Over the terminals on the back of a 110 mm square motor goes a removable cover that keeps out chips and coolant and brings in the customer's cable. Taking the motor's back face as zero, it centres in an 85 mm bore, seals on a ring face 85 to 92 mm across at 1.5 mm with a 1 mm flat gasket, and is held by three M4 x 30 screws on a 75 mm circle, 30° to one side of the cable's direction and every 120° from there, each with a 7.9 mm sealing washer and 6 mm of thread beyond zero. Inside stand a 22 x 63 mm block, 14 mm high, set 3 mm towards the cable and lying across it, and leads up to 17 mm; the M16 x 1.5 cable gland has a 22 mm nut and a tip 20 mm beyond its seat, which may reach 70 mm from the axis. The cover runs at up to 90 °C, must be earthed, and may be 35 mm high; 6,000 a year.

The seal comes first. The 84.9 mm spigot lands metal to metal on the motor, and the lip above it stops 0.8 mm from the ring face. The 1 mm gasket is therefore squeezed by a fifth, however hard the screws are pulled.

A380 die casting gives the round shell, posts and cable boss in one piece, and the metal is earthed through its screws. Only the rim, the boss face and the holes are machined.

The boss is 30 mm wide and ends 47 mm from the axis, which puts the gland's tip at 67 mm. Its thread lies 12.6 mm up, so the 22 mm nut clears the motor's back by 1.6 mm. Shell and boss together give the thread about 7 mm of metal.

The screws run in posts along the wall, clear of the block, with heads sunk in 7 mm recesses. The 30 mm height leaves 27.5 mm inside, enough to bend the cable's cores over the terminals.

The part in build123d (millimetres):

```python
"""Cap."""

from math import cos, radians, sin, tan
from build123d import *

CAP_L = 30
DRAFT, CORE_DRAFT = 1, 2.5
STOCK = 0.5
CAST_R, SMALL_R, LEAD_IN = 1.5, 0.8, 0.4
CAP_SEAT_H = 1.5
CAP_D, CAP_DRAFT, CAP_EDGE_R = 86, 1.5, 1.2
CAP_LIP_D, CAP_LIP_T = 91, 2.5
CAP_SPIGOT_D, CAP_BORE, CAP_ROOF = 84.9, 81.6, 2.5
CAP_SCREW_CIRCLE, CAP_SCREW_COUNT, CAP_SCREW_TURN = 75, 3, -30
CAP_HOLE_D = 4.5
CAP_SINK_D, CAP_SINK_DEPTH = 8.2, 7
CAP_POST_D = 9
GLAND_BOSS_W, GLAND_FACE, GLAND_AT = 30, 47, 12.6
GASKET_T, GASKET_SQUEEZE = 1, 0.2
CAP_LIP_AT = CAP_SEAT_H + GASKET_T - GASKET_SQUEEZE
GLAND_D = 16
GLAND_CORE_D = 14


def polar(r, angle):
    return r * cos(radians(angle)), r * sin(radians(angle))


def lean(height, angle=CORE_DRAFT):
    """How far a drafted wall moves over its height."""
    return height * tan(radians(angle))


CAP_SCREWS = [polar(CAP_SCREW_CIRCLE / 2, CAP_SCREW_TURN + k * 360 / CAP_SCREW_COUNT) for k in range(CAP_SCREW_COUNT)]


def figure(corners, plane=Plane.XZ):
    """A closed sketch through corners (u, v) or (u, v, radius)."""
    with BuildSketch(plane) as sketch:
        with BuildLine():
            Polyline([corner[:2] for corner in corners], close=True)
        make_face()
        for u, v, radius in (corner for corner in corners if len(corner) == 3):
            fillet(sketch.vertices().sort_by_distance((u, v, 0))[0], radius)
    return sketch.sketch


def core_pin(d, start, end, blind=False):
    """A tapered pin of the die: d across at z = start, narrower at z = end, where a blind one is rounded."""
    tip = (d / 2 - lean(abs(end - start)), end)
    with BuildPart() as pin:
        revolve(figure([(0, start), (d / 2, start), (*tip, SMALL_R) if blind else tip, (0, end)]), Axis.Z)
    return pin.part


def core_holes(spots, *pins):
    with Locations(*spots):
        add(pins, mode=Mode.SUBTRACT)


CAP_RIM_CUT = [(CAP_SPIGOT_D / 2 - LEAD_IN, 0), (CAP_SPIGOT_D / 2, LEAD_IN), (CAP_SPIGOT_D / 2, CAP_LIP_AT), (CAP_LIP_D, CAP_LIP_AT)]


def cap_casting():
    parting, lip, roof = CAP_LIP_AT - STOCK, CAP_LIP_AT + CAP_LIP_T, CAP_L - CAP_ROOF
    spigot, sink = CAP_SPIGOT_D / 2 + STOCK, CAP_L - CAP_SINK_DEPTH + STOCK
    with BuildPart() as part:
        revolve(figure([(0, parting), (CAP_D / 2 + lean(CAP_L - parting, CAP_DRAFT), parting), (CAP_D / 2, CAP_L), (0, CAP_L)]), Axis.Z)
        with BuildSketch(Plane.XY.offset(parting)):
            spread = lean(CAP_L - parting, DRAFT)
            Rectangle(GLAND_FACE + STOCK + spread, GLAND_BOSS_W + 2 * spread, align=(Align.MIN, Align.CENTER))
        extrude(amount=CAP_L - parting, taper=DRAFT)
        fillet([e for e in part.edges() if lip < (e @ 0.5).Z < roof and 0 < (e @ 0.5).X < CAP_D / 2], CAST_R)
        fillet([e for e in part.faces().sort_by(Axis.Z)[-1].edges() if (e @ 0.5).X < GLAND_FACE], CAP_EDGE_R)
        revolve(figure([(0, -STOCK), (spigot, -STOCK), (spigot + lean(CAP_LIP_AT), parting - STOCK / 2, SMALL_R),
                        (CAP_LIP_D / 2, parting), (CAP_LIP_D / 2 - lean(lip - parting), lip, SMALL_R), (0, lip)]), Axis.Z)
        fillet(part.edges().sort_by_distance((-CAP_D / 2, 0, lip))[0], SMALL_R)
        with BuildPart(mode=Mode.SUBTRACT) as room:
            with BuildSketch(Plane.XY.offset(-STOCK)):
                Circle(CAP_BORE / 2)
                with PolarLocations(CAP_BORE / 2, CAP_SCREW_COUNT, CAP_SCREW_TURN):
                    SlotCenterToCenter(CAP_BORE - CAP_SCREW_CIRCLE, CAP_POST_D, mode=Mode.SUBTRACT)
            extrude(amount=roof + STOCK, taper=CORE_DRAFT)
            fillet(room.edges().filter_by(lambda e: e.geom_type not in (GeomType.LINE, GeomType.CIRCLE)), CAST_R)
            fillet(room.faces().sort_by(Axis.Z)[-1].edges(), SMALL_R)
        core_holes(CAP_SCREWS, core_pin(CAP_HOLE_D - STOCK, -STOCK, sink / 2), core_pin(CAP_HOLE_D - STOCK, sink, sink / 2),
                   core_pin(CAP_SINK_D - STOCK, CAP_L, sink, blind=True))
        with BuildSketch(Plane.YZ.offset(GLAND_FACE + 2 * STOCK)):
            with Locations((0, GLAND_AT)):
                Circle(GLAND_CORE_D / 2)
        extrude(amount=-GLAND_BOSS_W / 2, taper=2 * CORE_DRAFT, mode=Mode.SUBTRACT)
    return part.part


with BuildPart() as part:
    add(cap_casting())
    revolve(figure([(0, -CAP_ROOF), (0, 0), *CAP_RIM_CUT, (CAP_LIP_D, -CAP_ROOF)]), Axis.Z, mode=Mode.SUBTRACT)
    split(bisect_by=Plane.YZ.offset(GLAND_FACE), keep=Keep.BOTTOM)
    with Locations((0, 0, CAP_L)):
        with Locations(*CAP_SCREWS):
            CounterBoreHole(CAP_HOLE_D / 2, CAP_SINK_D / 2, CAP_SINK_DEPTH)
    with Locations(Plane.YZ.offset(GLAND_FACE)):
        with Locations((0, GLAND_AT)):
            CounterSinkHole(GLAND_D / 2, GLAND_D / 2 + LEAD_IN, GLAND_BOSS_W / 2, counter_sink_angle=90)

result = part.part
```
